We need the body that joins a prosthetic foot's leaf spring to its ankle block; 5,000 a year. Datum: the ankle bolt's axis, with z = 0 on the spring's flat top and toes toward −x.

The aluminium block is 43 mm wide and narrows behind the bolt to about 27 at its rear. It spans x = −17 to 31 up to z = 3.5, then −28 to 31 up to 11.8. Its adapter face is a 59 mm round about x = 3.5, clipped to 49.6 wide, up to z = 13; outside that round the block ends at z = 8.8. The block carries the bolt load, so you don't.

The spring is 60 wide, narrows from the bolt back to 35 at its rear, and is flat from x = 50 to −12.5, then falls on a 125 mm radius. Each step levers it against you near x = −22 with about 10 kN. Sealant will fill the thin gap behind x = −31. Foam poured later must fill the space ahead of that, right to its thin end, and support the spring to at least x = −65. Stay within x = −80 to 60, 55 mm wide, and below the adapter face. Expect damp.

The piece has to grip a metal block, follow a curved spring and stay light, so I injection mould it in PA6-GF30 round the block. Rails 4.5 mm wide run along the block's sides, and a 3 mm deck covers its low corners and locks it in.

Under the block's front shelf lies a land 3.5 to 4.3 mm thick. The 10 kN squeezes it against metal instead of bending it. Ahead of x = −22 the underside goes straight for 4.5 mm, then curves away on a 20 mm radius, so the spring rolls off without meeting an edge.

The nose reaches x = −73 to back the foam. Two scoops in its top leave three ribs. Grooves 3.9 mm wide core the ribs from below, and four shallower ones lead the foam toward its thin end. Two pockets core the tail, so no thick lump sinks as it cools. The sides have 1° of draft and the pockets half a degree.

The model, in CadQuery:

```python
"""Keel. Here z = 0 lies 44 mm below the brief's datum: the flat top of the spring, called the plate, is at z = 44. The adapter seat is the aluminium block."""

import math
import cadquery as cq

heel_height, build_height = 10, 47
seat_z = heel_height + build_height
plate_top = 44
plate_flat = -12.5
arch_r = 125
keel_nose, keel_shoulder, keel_tail = -73, 9, 57
keel_w, tail_w = 52, 18
keel_corners = (17, 50, 4)  # radii at the nose, the shoulder and the tail
keel_edge_r, keel_draft, pocket_draft = 0.8, 1, 0.5
pad_x, pad_d, pad_h, pad_inset = 3.5, 59, 1.2, 1.2  # the adapter seat's face, which stands proud of the keel
keel_top = seat_z - pad_h
nose_root, tail_root = -22, 46  # the plate lies against the keel between these
nose_top = [(-30, keel_top), (-40, 54.5), (-49, 51.5), (-58, 47.5), (-66, 44.5), (-78, 43)]
nose_under = [(-35, 43.8), (-43, 43.1), (-53, 41.3), (-63, 39.5), (-72, 39.6), (-78, 41)]
roll_l, run_out_r, run_out_angle = 4.5, 20, 12  # under load the plate rolls onto a tangent, which ends in an arc, so that the spring bends over no edge
tail_under, tail_root_r = [(tail_root + 0.5, 50), (keel_tail + 2, 51.5)], 3.5  # the tail's short end, behind the plate
scoop_y, scoop_h = 11, 16
scoop = [(-71, 3, 44.5), (-66, 7, 43), (-58, 14, 43.5), (-50, 17.5, 45), (-42, 18.5, 47), (-35.5, 18, 48.5), (-31.5, 15.5, 49.7), (-30, 10, 51.5)]  # x, width, floor
deck_t, keel_wall, end_wall, rib_t, pocket_r, root_r = 3, 3, 2, 2.5, 1.2, 0.8
deck_under = keel_top - deck_t
groove_w, groove_pitch, groove_r = 3.9, 7.2, 3
rib_places, rib_roof = (-3, 0, 3), [(-61.5, 38.5), (-58, 42), (-47, 46), (-31.5, 51.5), (-27.5, 42.5)]  # across in pitches; x, z
feed_places, feed_roof = (-2, -1, 1, 2), [(-52, 40.8), (-42, 44.2), (-34, 45.6), (-29, 42.5)]
shelf_front, shelf_corner, shelf_under = -28, 3, 47.5
hub_front, hub_corner = -17, 16  # the part that stands on the plate
seat_rear, seat_rear_corner, rail_t = 31, 6, 4.5  # the keel's rails run along both its sides
window_top = 110


def section(x, zt, zb, w, widest, upper, lower, count=24):
    """A closed superellipse at x, from zb to zt, w wide."""
    points = []
    for k in range(count):
        across, along = math.sin(math.tau * k / count), -math.cos(math.tau * k / count)
        n, share = (upper, 1 - widest) if along > 0 else (lower, widest)
        r = (abs(across) ** n + abs(along) ** n) ** (-1 / n)
        across, along = across * r, along * r
        rise = widest + along * share
        points.append(cq.Vector(x, across * w / 2, zb + (zt - zb) * rise))
    return cq.Wire.assembleEdges([cq.Edge.makeSpline(points, periodic=True, parameters=list(range(count + 1)))])


def eased(rows, steps=3):
    """The rows, with more between them on a smooth curve: a loft through few and uneven sections bulges."""
    padded, out = [rows[0], *rows, rows[-1]], []
    for four in zip(padded, padded[1:], padded[2:], padded[3:]):
        for t in (k / steps for k in range(steps)):
            out.append([b + t * (c - a + t * (2 * a - 5 * b + 4 * c - e + t * (3 * (b - c) + e - a))) / 2 for a, b, c, e in zip(*four)])
    return [*out, rows[-1]]


def top_rim(part):
    """The edges round the faces that look up."""
    edges = [edge for face in part.faces().vals() if face.normalAt().z > 0.5 for edge in face.Edges()]
    return [edge for edge in edges if sum(edge.isSame(other) for other in edges) == 1]


def keel_plan(grow):
    """The keel's outline: a blunt nose, straight sides and a tapered tail."""
    side = [(keel_nose, keel_w / 2), (keel_shoulder, keel_w / 2), (keel_tail, tail_w / 2)]
    plan = cq.Workplane("XY").polyline([*((x, -y) for x, y in side), *reversed(side)]).close().extrude(-1)
    for (x, _), r in zip(side, keel_corners):
        plan = plan.edges("|Z").filter(lambda edge: abs(edge.Center().x - x) < 0.01).fillet(r)
    return plan.faces(">Z").wires().val().offset2D(grow)[0]


def keel_sides():
    """The keel's outline drawn up with its draft, well past its top and its underside."""
    reach = 20
    plan = cq.Sketch().face(keel_plan(reach * math.tan(math.radians(keel_draft))))
    return cq.Workplane("XY", origin=(0, 0, plate_top - reach)).placeSketch(plan).extrude(2 * reach, taper=keel_draft)


def over_keel():
    """All that lies over the keel's top, which falls to the nose."""
    return (
        cq.Workplane("XZ", origin=(0, keel_w, 0))
        .spline(nose_top, tangents=[(-1, 0), (-1, 0)])
        .lineTo(nose_top[-1][0], window_top)
        .lineTo(2 * keel_tail, window_top)
        .lineTo(2 * keel_tail, keel_top)
        .close()
        .extrude(2 * keel_w)
    )


def keel_pockets():
    """Two pockets that core the tail."""
    front, rear = seat_rear + keel_wall, tail_root - end_wall
    middle = cq.Workplane("XY", origin=((front + rear) / 2, 0, plate_top))
    return (
        cq.Workplane("XY", origin=(0, 0, plate_top))
        .placeSketch(cq.Sketch().face(keel_plan(-keel_wall)))
        .extrude(-1)
        .intersect(middle.rect(rear - front, keel_w).extrude(-1))
        .cut(middle.rect(keel_w, rib_t).extrude(-1))
        .edges("|Z")
        .fillet(pocket_r)
        .faces(">Z")
        .wires()
        .toPending()
        .extrude(deck_under - plate_top, combine=False, taper=pocket_draft)
    )


def groove_cores():
    """The grooves under the nose."""
    cores, low = [], rib_roof[0][1] - 1
    for places, roof in ((rib_places, rib_roof), (feed_places, feed_roof)):
        core = (
            cq.Workplane("XZ", origin=(0, keel_w, 0))
            .polyline([*roof, (roof[-1][0], low), (roof[0][0], low)])
            .close()
            .extrude(2 * keel_w)
            .edges("|Y")
            .edges("not(<X or >X)")
            .fillet(groove_r)
        )
        grooves = (
            cq.Workplane("XY", origin=(0, 0, low))
            .pushPoints([(0, k * groove_pitch) for k in places])
            .rect(-2 * keel_nose, groove_w)
            .extrude(seat_z - low, taper=pocket_draft)
        )
        cores.append(core.intersect(grooves))
    return cores


def over_plate():
    """All that lies over the keel's underside.
    From the side: down the tail, along the plate, and off it round the run-out to the nose."""
    land_angle = math.asin((plate_flat - nose_root) / arch_r)
    roll_heading = math.pi + land_angle
    turn = math.radians(run_out_angle)
    chord, chord_heading = 2 * run_out_r * math.sin(turn / 2), roll_heading - turn / 2
    end_heading = roll_heading - turn
    (x0, z0), (x1, z1) = nose_under[-2:]
    return (
        cq.Workplane("XZ", origin=(0, keel_w, 0))
        .moveTo(*tail_under[-1])
        .lineTo(*tail_under[0])
        .lineTo(tail_root, plate_top)
        .lineTo(plate_flat, plate_top)
        .tangentArcPoint((nose_root - plate_flat, -arch_r * (1 - math.cos(land_angle))))
        .polarLine(roll_l, math.degrees(roll_heading))
        .tangentArcPoint((chord * math.cos(chord_heading), chord * math.sin(chord_heading)))
        .spline(
            nose_under,
            tangents=[(math.cos(end_heading), math.sin(end_heading)), (x1 - x0, z1 - z0)],
            includeCurrent=True,
        )
        .lineTo(nose_under[-1][0], seat_z)
        .lineTo(tail_under[-1][0], seat_z)
        .close()
        .extrude(2 * keel_w)
        .edges(cq.selectors.NearestToPointSelector((tail_under[0][0], 0, tail_under[0][1])))
        .fillet(tail_root_r)
    )


def seat_block(front, corner, z, height):
    """A block with the adapter seat's outline between the keel's rails."""
    return (
        cq.Workplane("XY", origin=(0, 0, z))
        .placeSketch(cq.Sketch().face(keel_plan(-rail_t)))
        .extrude(height)
        .intersect(
            cq.Workplane("XY", origin=((front + seat_rear) / 2, 0, z)).rect(seat_rear - front, keel_w).extrude(height)
        )
        .edges("|Z and <X")
        .fillet(corner)
        .edges("|Z and >X")
        .fillet(seat_rear_corner)
    )


def pad_plan():
    """The face that the adapter stands on: a round, clipped by the keel's sides."""
    return cq.Sketch().face(keel_plan(-pad_inset)).push([(pad_x, 0)]).circle(pad_d / 2, mode="i").reset()


def seat_blank():
    """The adapter seat's outside: pad, shelf and hub."""
    shelf = seat_block(shelf_front, shelf_corner, shelf_under, keel_top - shelf_under)
    # The keel's deck covers the shelf's corners, outside the round
    deck = (
        cq.Workplane("XY", origin=(0, 0, deck_under))
        .rect(2 * keel_tail, keel_w)
        .extrude(deck_t)
        .cut(cq.Workplane("XY", origin=(0, 0, deck_under)).placeSketch(pad_plan()).extrude(deck_t))
    )
    pad = cq.Workplane("XY", origin=(0, 0, keel_top)).placeSketch(pad_plan()).extrude(pad_h)
    hub = seat_block(hub_front, hub_corner, plate_top, shelf_under - plate_top)
    return shelf.cut(deck).union(pad).union(hub)


def keel_blank():
    """The keel's outside, and the grooves that the foam runs into."""
    keel = keel_sides().intersect(over_plate()).cut(over_keel())
    keel = keel.newObject(top_rim(keel)).fillet(keel_edge_r)
    for core in groove_cores():
        keel = keel.cut(core)
    return keel


def keel_moulding():
    """The keel as its mould shapes it."""
    keel = (
        keel_blank()
        # The adapter seat's hub comes through the underside
        .cut(seat_block(hub_front, hub_corner, 0, plate_top))
        .cut(keel_pockets())
        .faces("|Z")
        .filter(lambda face: abs(face.Center().z - deck_under) < 0.01)
        .edges()
        .fillet(root_r)
    )
    # Two scoops leave three ribs on the nose
    scoop_core = cq.Workplane(
        obj=cq.Solid.makeLoft([section(x, floor + scoop_h, floor, w, 0.65, 2, 3.5) for x, w, floor in eased(scoop)])
    )
    for y in (-scoop_y, scoop_y):
        keel = keel.cut(scoop_core.translate((0, y, 0)))
    return keel


result = keel_moulding().cut(seat_blank())
```
